This body piece of a model servo (5,000 a year) joins two 35.8 x 15 mm caps and carries most of what lies between them, including a motor that gives off 1.7 W. From the centre of its lower joint face, in mm: the 17 x 15.4 motor, which may stand out sideways, has its axis at x -8.55, front face at height 15 and a 3.24 pinion up to 18.2; 2.01 gear pins stand at x -1.35 and, from 19.1 up, at x -8.55, the latter's support inside a turning bell of 5.8 bore; a 12.3 wheel on the first pin meets the motor pinion at 16.9 to 17.9. At x 7.65 a bearing of 6 bore sits at 18.2, bringing 190 N sideways, above an angle sensor with its face at 13 and a 3 mm shaft; the upper joint is at 17.5, the circuit board's top at 4.6, and M1.6 case screws at ±16.3, ±5.9. M1.6 screws also hold the motor, at y ±4.6 beside its axis, and the sensor, at x 14.25; the sensor's pilot is 4.5 x 1.5, and the lead's grommet, 5.8 wide, crosses the end wall at +x and reaches up to 0.75.

Milled 6061-T6 carries the motor's heat away and holds pressed pins in thin sections.

The 17.04 mm motor bore is wider than the body, so it breaks out in a 9.1 mm window on each side. The motor hangs from a 1.4 mm deck.

Above the deck, a 5.2 mm hood bridges the motor pinion and holds the upper pin in a 2.00 mm hole. It clears the bell by 0.3 mm all round and is open on one side for the wheel.

The bearing's post has a 7 mm foot and a 5.995 mm journal, bored 3.2 mm for the sensor's shaft. A slot in the foot clears the wheel by 0.15 mm. There the bending moment is 190 × 2.75 = 520 N·mm, about 20 MPa.

Pin seats and post are cut in one set-up, which keeps their centres true. Lips 2.2 mm high at both ends guide the upper cap, and a 0.8 mm ledge stops the board.

CAD program (CadQuery, mm):

```python
"""Middle case. The lower joint face lies at z = 4, so heights here are 4 mm more than those counted from that face."""

import math
import cadquery as cq

CASE_L, CASE_W, CORNER_R = 35.8, 15.0, 1.5
END_X = CASE_L / 2
BASE_Z = 0.2
LOW_SEAM = BASE_Z + 3.8
HIGH_SEAM = LOW_SEAM + 17.5
LIP_H, LIP_PLAY = 2.2, 0.03  # lips at the upper seam, which guide the top cap before it meets the gear pins
LEAD_IN, STEEP_LEAD = 0.3, 30  # lead-ins have 45 degrees, or 30 where little land is left round the hole
FLARE = LEAD_IN * math.tan(math.radians(STEEP_LEAD))
SMALL_R = 1.6
DEEP_R = 2.6
SCREW_D = 1.6
SCREW_CLEAR = 1.7
CASE_SCREWS = [(sx * 16.3, sy * 5.9) for sx in (-1, 1) for sy in (-1, 1)]
# Gears: module, teeth
MOTOR_PINION, WHEEL_1 = (0.3, 8), (0.3, 40)
PINION_3, OUTPUT_WHEEL = (0.4, 12), (0.4, 33)
MOTOR_X = -8.55
CENTRE_X = MOTOR_X + WHEEL_1[0] * (WHEEL_1[1] + MOTOR_PINION[1]) / 2
OUTPUT_X = CENTRE_X + OUTPUT_WHEEL[0] * (OUTPUT_WHEEL[1] + PINION_3[1]) / 2
MOTOR_D = 17.0
MOTOR_Z = HIGH_SEAM - 2.5
MOTOR_SCREW_Y, MOTOR_SCREW_CLEAR = 4.6, 1.8
WINDOW_W = 9.1
MOTOR_BORE_D = MOTOR_D + 0.04
GROOVES, GROOVE_W, GROOVE_PITCH, GROOVE_DEPTH, GROOVE_GAP, GROOVE_CUTTER_D = 6, 1.0, 2.6, 0.25, 1.2, 8
GROOVE_ZS = [HIGH_SEAM - 1.8 - GROOVE_W - k * GROOVE_PITCH for k in range(GROOVES)]
GROOVE_STOP = WINDOW_W / 2 + GROOVE_GAP + math.sqrt(GROOVE_DEPTH * (GROOVE_CUTTER_D - GROOVE_DEPTH))
DECK_Z, DECK_L = 20.4, 31.0  # the gear deck and all on it
DECK_LIP_X = 12.5
SEAT_D, SEAT_Z = 3.0, DECK_Z + 0.3
HOOD_D, HOOD_BORE, HOOD_Z, HOOD_SLOT_H, HOOD_SLOT_X = 5.2, 3.6, 24.9, 2.2, MOTOR_X + 0.7
HOOD_ROOF_Z = SEAT_Z + HOOD_SLOT_H
POST_FOOT_D, POST_BORE, POST_Z, POST_SLOT_X = 7.0, 3.2, 24.6, OUTPUT_X - 2.7  # the first wheel runs in the slot
BAY_X0, BAY_X1, BAY_Y, BAY_CUT, LEDGE_W = 0.9, 16.7, 6.3, 2.7, 0.8  # electronics bay
POT_Z = 17.0
ROOM_L = 32.6
ROOM_W = 13.4
ROOM_R = 5.5
PIN_SEAT_D = 2.0
PIN_STEP_D, PIN_STEP_H = 1.8, 0.2  # the hood's hole ends in a step, which keeps the short pin off the motor pinion
SHORT_PIN_Z = HOOD_ROOF_Z + PIN_STEP_H
BEARING_BORE = 6
JOURNAL_D = BEARING_BORE - 0.005
LOWER_BEARING_Z = 22.2
POT_PILOT_D = 4.5
POT_PILOT_H = 1.5
POT_LUG_X = 6.6
BOARD_Z = 7.8
BOARD_T = 0.8
BOARD_X = (BAY_X0 + BAY_X1) / 2
LEAD_Z = 3.4
GROMMET_NECK = (5.8, 3.0)
GROMMET_GAP = 0.9 * GROMMET_NECK[1]


def post(x, y, diameter, z0, z1):
    """An upright round boss, or the cutter of a hole."""
    return cq.Workplane("XY", origin=(x, y, z0)).circle(diameter / 2).extrude(z1 - z0)


def mouth(x, diameter, z, way, flare=FLARE):
    """The lead-in of a hole about (x, 0) that runs up (way 1) or down (-1) from z."""
    return cq.Workplane(obj=cq.Solid.makeCone(
        diameter / 2 + flare, diameter / 2, LEAD_IN, cq.Vector(x, 0, z), cq.Vector(0, 0, way)))


def block(x0, x1, width, z0, z1):
    """A box between two x and two heights, centred across the case."""
    return cq.Workplane("XY", origin=((x0 + x1) / 2, 0, z0)).rect(x1 - x0, width).extrude(z1 - z0)


def rounded_block(length, width, radius, z0, z1, x=0.0):
    return block(x - length / 2, x + length / 2, width, z0, z1).edges("|Z").fillet(radius)


def deck(z0, z1):
    return cq.Workplane("XY", origin=(0, 0, z0)).slot2D(DECK_L, ROOM_W).extrude(z1 - z0)


def bay(z0, z1):
    """The electronics bay; its cut corners pass the case screws."""
    half = [(BAY_X1, BAY_Y - BAY_CUT), (BAY_X1 - BAY_CUT, BAY_Y), (BAY_X0, BAY_Y)]
    return (
        cq.Workplane("XY", origin=(0, 0, z0))
        .polyline(half + [(u, -v) for u, v in half[::-1]])
        .close()
        .extrude(z1 - z0)
        .edges("|Z")
        .fillet(SMALL_R)
    )


def groove(way):
    """What the disc cutter sweeps round one end (way 1 or -1), running out beside each window."""
    floor_x, floor_y = way * (END_X - GROOVE_DEPTH), CASE_W / 2 - GROOVE_DEPTH
    radius = CORNER_R - GROOVE_DEPTH
    run_out = MOTOR_X + way * (WINDOW_W / 2 + GROOVE_GAP)
    return (
        cq.Workplane("XY")
        .moveTo(floor_x, 0)
        .lineTo(floor_x, floor_y - radius)
        .tangentArcPoint((floor_x - way * radius, floor_y), relative=False)
        .lineTo(MOTOR_X + way * GROOVE_STOP, floor_y)
        .tangentArcPoint((run_out, CASE_W / 2), relative=False)
        .lineTo(run_out, CASE_W)
        .lineTo(way * CASE_L, CASE_W)
        .lineTo(way * CASE_L, 0)
        .close()
        .extrude(GROOVE_W)
        .mirror("XZ", union=True)
    )


case = rounded_block(CASE_L, CASE_W, CORNER_R, LOW_SEAM, HIGH_SEAM)

# Electronics bay with the board's ledge
case = case.cut(bay(LOW_SEAM, BOARD_Z + BOARD_T))
bay_rim = case.faces("<Z").val().innerWires()[0].Edges()
case = case.newObject(bay_rim).chamfer(LEAD_IN)
case = case.cut(rounded_block(
    BAY_X1 - BAY_X0 - 0.4, 2 * (BAY_Y - LEDGE_W), DEEP_R + 0.6, LOW_SEAM, POT_Z, BOARD_X))

# The gap in the end wall that holds the grommet's neck
case = case.cut(block(
    BAY_X1 - SMALL_R, 2 * END_X - BAY_X1 + SMALL_R, GROMMET_NECK[0], LOW_SEAM, LEAD_Z + GROMMET_GAP / 2))

for way in (-1, 1):
    end_groove = groove(way)
    for z in GROOVE_ZS:
        case = case.cut(end_groove.translate((0, 0, z)))

# Motor bore with its windows
case = (
    case.cut(block(MOTOR_X - WINDOW_W / 2, MOTOR_X + WINDOW_W / 2, 2 * CASE_W, LOW_SEAM, MOTOR_Z))
    .cut(post(MOTOR_X, 0, MOTOR_BORE_D, LOW_SEAM, MOTOR_Z))
    .cut(mouth(MOTOR_X, MOTOR_BORE_D, LOW_SEAM, 1))
)

# Deck with its lips, bearing post, pin seat and the hood over the motor pinion
lips = (
    rounded_block(ROOM_L - 2 * LIP_PLAY, ROOM_W - 2 * LIP_PLAY, ROOM_R - LIP_PLAY, HIGH_SEAM, HIGH_SEAM + LIP_H)
    .cut(deck(HIGH_SEAM, HIGH_SEAM + LIP_H))
    .cut(block(-DECK_LIP_X, DECK_LIP_X, CASE_W, HIGH_SEAM, HIGH_SEAM + LIP_H))
)
case = case.cut(deck(DECK_Z, HIGH_SEAM)).union(lips)

journal = post(OUTPUT_X, 0, JOURNAL_D, LOWER_BEARING_Z, POST_Z).faces(">Z").edges().chamfer(LEAD_IN)
case = (
    case.union(post(OUTPUT_X, 0, POST_FOOT_D, DECK_Z, LOWER_BEARING_Z))
    .union(journal)
    .cut(block(POST_SLOT_X - POST_FOOT_D / 2, POST_SLOT_X, POST_FOOT_D, SEAT_Z, LOWER_BEARING_Z))
    .cut(post(OUTPUT_X, 0, POST_BORE, POT_Z, POST_Z))
    .cut(post(OUTPUT_X, 0, POT_PILOT_D, POT_Z, POT_Z + POT_PILOT_H + 0.2))
    .cut(mouth(OUTPUT_X, POT_PILOT_D, POT_Z, 1, LEAD_IN))
    .cut(post(OUTPUT_X + POT_LUG_X, 0, SCREW_D, POT_Z, DECK_Z))
)

case = (
    case.union(post(CENTRE_X, 0, SEAT_D, DECK_Z, SEAT_Z))
    .union(post(MOTOR_X, 0, HOOD_D, DECK_Z, HOOD_Z))
    .cut(post(MOTOR_X, 0, HOOD_BORE, MOTOR_Z, HOOD_ROOF_Z))
    .cut(mouth(MOTOR_X, HOOD_BORE, MOTOR_Z, 1))
    .cut(block(HOOD_SLOT_X, HOOD_SLOT_X + HOOD_D / 2, HOOD_D, SEAT_Z, HOOD_ROOF_Z))
    .cut(post(MOTOR_X, 0, PIN_STEP_D, HOOD_ROOF_Z, HOOD_Z))
)
for x, z0, z1 in ((CENTRE_X, MOTOR_Z, SEAT_Z), (MOTOR_X, SHORT_PIN_Z, HOOD_Z)):
    case = case.cut(post(x, 0, PIN_SEAT_D, z0, z1)).cut(mouth(x, PIN_SEAT_D, z1, -1))

for y in (-MOTOR_SCREW_Y, MOTOR_SCREW_Y):
    case = case.cut(post(MOTOR_X, y, MOTOR_SCREW_CLEAR, MOTOR_Z, DECK_Z))
for x, y in CASE_SCREWS:
    case = case.cut(post(x, y, SCREW_CLEAR, LOW_SEAM, HIGH_SEAM))

result = case
```
